Two long beams of an assembly stand have to be tied together near each end, where the stand is lifted.
- The beams are 40 × 40 mm slotted aluminium profiles, with their centrelines 170 mm apart.
- At each joint an M8 × 60 screw passes through the beam, at mid-height, from outside.
- A carrying handle sits on the beam's outer face at the same place. Its grip is 53 mm outside the beam's centreline, and takes 250 N upward.
- The vehicle on the stand rests on the beams, not on this part.
- It must not stand higher or lower than the beams.
- A wet workshop and quaysides.
- Ten a year.

The clear distance between the beams is 170 − 40 = 130 mm, and that is its length. Using the beams' own 40 × 40 mm profile keeps it flush above and below, gives the joint a face 40 mm wide and, between the beam's bevelled corners, 36 mm high to bear on, and adds no new stock. It comes anodised, so sawing and tapping are the only work.

Each end has an M8 thread, 22 mm deep, in the profile's core hole. A 60 mm screw has 20 mm left after crossing a 40 mm beam, so it tightens before the thread ends.

Lifting tries to twist each beam about its length with 250 × 53 = 13 N m. The beam's corners are bevelled by 2 mm, so the joint would tip about a line 18 mm from the screw, and that asks for some 740 N in the screw. A tightened M8 holds several times as much, so one screw at each end is enough, and no brackets are needed. The ends must be sawn square, because they set the beams parallel.

The part in FreeCAD (millimetres):

```python
"""Cross beam."""

import FreeCAD as App
import Part
from FreeCAD import Vector

PITCH = {3: 0.5, 4: 0.7, 5: 0.8, 6: 1.0, 8: 1.25, 10: 1.5, 20: 1.5}
CORE = {3: 2.5, 4: 3.3, 5: 4.2, 6: 5.0, 8: 6.8, 10: 8.5, 20: 18.5}
AFT = Vector(1, 0, 0)
AHEAD = Vector(-1, 0, 0)


def tapped(m, screw):
    """A blind thread for a screw that enters so far."""
    return {"tap": m, "tap_depth": round(screw + 1.6 * PITCH[m], 1)}


def corners(x, y):
    return [(a, b) for a in (-x, x) for b in (-y, y)]


RAIL_Y = 85
PROFILE_W = 40
T_SLOT = [(4.1, 20), (4.1, 15.7), (10, 15.7), (10, 13.8), (4, 7.8)]  # one side of a slot 8 of the 40 x 40 series
PROFILE_VOIDS, PROFILE_VOID_D = corners(14.7, 14.7), 6
CROSS_L = 2 * RAIL_Y - PROFILE_W
CROSS_HOLES = [
    (Vector(CROSS_L / 2, 0, 0), AHEAD, tapped(8, 20)),
    (Vector(-CROSS_L / 2, 0, 0), AFT, tapped(8, 20)),
]


def drill(shape, holes):
    """Holes from 1 over their mouths; threads are plain, at the major diameter."""
    for place, direction, hole in holes:
        shape = shape.cut(Part.makeCylinder(hole["tap"] / 2, hole["tap_depth"] + 1, place - direction, direction))
    return shape


def profile_outline():
    """Corners of the 40 x 40 slotted profile, counter-clockwise."""
    half = PROFILE_W / 2
    side = [(half, half - 2), (half - 2, half), *T_SLOT, *[(-u, v) for u, v in reversed(T_SLOT)]]
    return [(u * c - v * s, u * s + v * c) for c, s in ((1, 0), (0, 1), (-1, 0), (0, -1)) for u, v in side]


length = CROSS_L
holes = CROSS_HOLES

points = [Vector(-length / 2, y, z) for y, z in profile_outline()]
profile = Part.Face(Part.makePolygon(points + points[:1])).extrude(Vector(length, 0, 0))
profile = profile.cut(Part.makeCylinder(CORE[8] / 2, length, Vector(-length / 2, 0, 0), AFT))
for y, z in PROFILE_VOIDS:
    profile = profile.cut(Part.makeCylinder(PROFILE_VOID_D / 2, length, Vector(-length / 2, y, z), AFT))

result = drill(profile, holes)
Part.show(result)
```
